- Closes the hand opening in a robot's lower arm, through which fitters tie the harness and reach an earth screw.
- Opening: 54 × 170 mm with 14 mm corners. Its centre is the datum.
- Seat round it: milled flat, 81 × 197 mm outside, with 22 mm corners.
- Threads: six M4, at 33 mm to either side and at −70, 0 and +70 mm along the arm.
- A hand may lean on it with 100 N.
- Cardboard dust outside, wires inside: no sharp edges.
- It moves with the arm, so it should be light, and it is seen, so it should match the white arm.
- 300 a year; taken off for service.

A flat seat and a flat opening need no more than a flat sheet. I cut it by laser from 2 mm aluminium 5052-H32, which weighs about 80 g.

The outline is 78 × 194 mm with 20 mm corners. That overlaps the opening by 12 mm all round and stays about 1.6 mm inside the edge of the seat, so a small error in the casting doesn't leave the lid hanging over.

Across the 54 mm opening, 100 N in the middle bends the sheet by roughly 0.1 mm, so it needs no ribs or folded rim. The six holes are 4.5 mm for M4 and leave 3.75 mm to the edge.

Tumbling rounds the cut edges, which protects hands and wires and lets the white paint hold there.

The model, in build123d:

```python
"""Arm lid. Y runs along the arm, and the centre of the opening lies at (0, 300), not at the origin."""

import math
from build123d import *

CLEAR = {3: 3.4, 4: 4.5, 5: 5.5, 6: 6.6, 8: 9, 10: 11, 16: 17.5}
THIN = 2


def grid(us, vs):
    return [(u, v) for u in us for v in vs]


ARM_LID = (-39, 39, 203, 397, 20)
ARM_LID_SCREWS = grid((-33, 33), (230, 300, 370))


def corners(field):
    """A field as a contour."""
    u0, u1, v0, v1, r = field
    return [(u0 + r, v0 + r, r), (u1 - r, v0 + r, r), (u1 - r, v1 - r, r), (u0 + r, v1 - r, r)]


def contour(circles, inset=0):
    """The face inside a row of circles and their common tangents."""
    circles = [(Vector(u, v), r - inset) for u, v, r in circles]
    tangents = []
    for (a, ra), (b, rb) in zip(circles, circles[1:] + circles[:1]):
        outward = (b - a).normalized().rotate(Axis.Z, -math.degrees(math.acos((ra - rb) / (b - a).length)))
        tangents.append((a + outward * ra, b + outward * rb))
    edges = []
    for (p, q), (onward, _) in zip(tangents, tangents[1:] + tangents[:1]):
        edges += [Edge.make_line(p, q), Edge.make_tangent_arc(q, q - p, onward)]
    return Face(Wire(edges))


def holes(points, d):
    """Round holes in the sketch that is being built."""
    with Locations(*points):
        Circle(d / 2, mode=Mode.SUBTRACT)


with BuildPart() as part:
    with BuildSketch():
        add(contour(corners(ARM_LID)))
        holes(ARM_LID_SCREWS, CLEAR[4])
    extrude(amount=THIN)

result = part.part
```
